The hatch of our survey boat is thin plastic with a flat metal plate beneath it, and it carries a survey mast, so it may not sag between hinges and latches, 572 mm apart. One stiffener runs along each side under the plate, held to it along its length by an elastic glue: 200 a year.

Measure from the hinge axis, the boat's centre line and the plate's underside. Two M4 hinge screws come through at 60 and 74 from the hinge, 182 off centre. An M4 eye for a stay sits at 236, 13 down, on the face towards the centre line. On the starboard side only, a gas spring's M6 stud sits at 300, 10 down. Its ball is 219 off centre and stands 10.6 inboard of its seat.

The hatchway is open from 40 to 511 and to 236 off centre, or to 241 at the height of the spring's stud. The seal pushes up with 0.1 N/mm along each side, and the spring with 100 N. Damp salt air.

Stiffness decides here, and a standard channel gives it for the price of a saw cut. I take 6063 channel, 63.5 x 25.4 x 1.6, with its back to the plate.

Under the seal's 0.1 N/mm over 572 mm it bends about 0.2 mm. If the spring's 100 N all acted across it at 300 mm, the moment would be 14 N m and the stress about 26 MPa.

The stud's seat must lie 229.4 off centre. That is the inner face of the outboard wall, so the rail's outer edge comes to 231, 5 mm clear of the hatchway. The stud's 10 mm thread, less 1.6 each for washer and wall, stands 6.8 mm outside that edge with its nut, to 237.8, and is still 3 mm clear at its height. The inboard wall then carries the stay's eye. The length of 454 mm, from 48 to 502, leaves 8 mm or more at each end.

One rail serves both sides. Hinge holes are drilled in mirrored pairs and stay holes in both walls, and the single 6.6 mm stud hole is simply unused to port.

The model, in build123d:

```python
"""Hatch rail: x forward from the hinge axis, y to starboard from the rail's own middle, which lies 199.25 off the boat's centre line, z down from the plate's underside."""

from build123d import *

PORT = (0, 1, 0)  # the program's +y, which lies to starboard in the boat because z points down
SIDES = (1, -1)
CLEAR = {3: 3.4, 4: 4.5, 5: 5.5, 6: 6.6}  # clearance holes


def corners(a, b):
    return [(i * a, j * b) for i in SIDES for j in SIDES]


def facing(point, way, across=None):
    """The place at point whose z axis lies along way."""
    return Plane(point, x_dir=across, z_dir=way).location


FLIP = Rot(180, 0, 0)
HINGE_Y = 182
HINGE_HOLES = (-20, 67)
HINGE_PITCH = 14
FRAME_H = 25.4
FRAME_WALL = 1.6
FRAME_X = (48, 502)
RAIL_W, RAIL_EDGE = 63.5, 231  # the rails reach from the hinges and latches out to the hatchway's wall
RAIL_Y = RAIL_EDGE - RAIL_W / 2
STAY_X = 236
STUD_M = 6
STRUT_RAIL = (300, 10)
RAIL_STUD = facing((STRUT_RAIL[0], RAIL_W / 2, STRUT_RAIL[1]), PORT)


def block(x0, x1, y0, y1, z0, z1, mode=Mode.ADD):
    with Locations(((x0 + x1) / 2, (y0 + y1) / 2, (z0 + z1) / 2)):
        Box(abs(x1 - x0), abs(y1 - y0), abs(z1 - z0), mode=mode)


def post(places, d, z0, z1, mode=Mode.ADD):
    """A cylinder from z0 to z1 along the axis of each place."""
    with Locations(*places):
        with Locations((0, 0, (z0 + z1) / 2)):
            Cylinder(d / 2, abs(z1 - z0), mode=mode)


def bore(places, d, z0, z1):
    post(places, d, z0, z1, Mode.SUBTRACT)


def channel(x0, x1, width):
    with BuildPart() as section:
        block(x0, x1, -width / 2, width / 2, 0, FRAME_H)
        block(x0, x1, FRAME_WALL - width / 2, width / 2 - FRAME_WALL, FRAME_WALL, FRAME_H, Mode.SUBTRACT)
    return section.part


RAIL_HOLES = [Pos(HINGE_HOLES[1] + x, y) * FLIP for x, y in corners(HINGE_PITCH / 2, RAIL_Y - HINGE_Y)]  # one rail serves either side
RAIL_STAYS = [facing((STAY_X, s * RAIL_W / 2, FRAME_H / 2), (0, s, 0)) for s in SIDES]

with BuildPart() as rail:
    add(channel(*FRAME_X, RAIL_W))
    bore(RAIL_HOLES, CLEAR[4], -FRAME_WALL, 0)
    bore(RAIL_STAYS, CLEAR[4], -FRAME_WALL, 0)
    bore([RAIL_STUD], CLEAR[STUD_M], -FRAME_WALL, 0)

result = rail.part
```
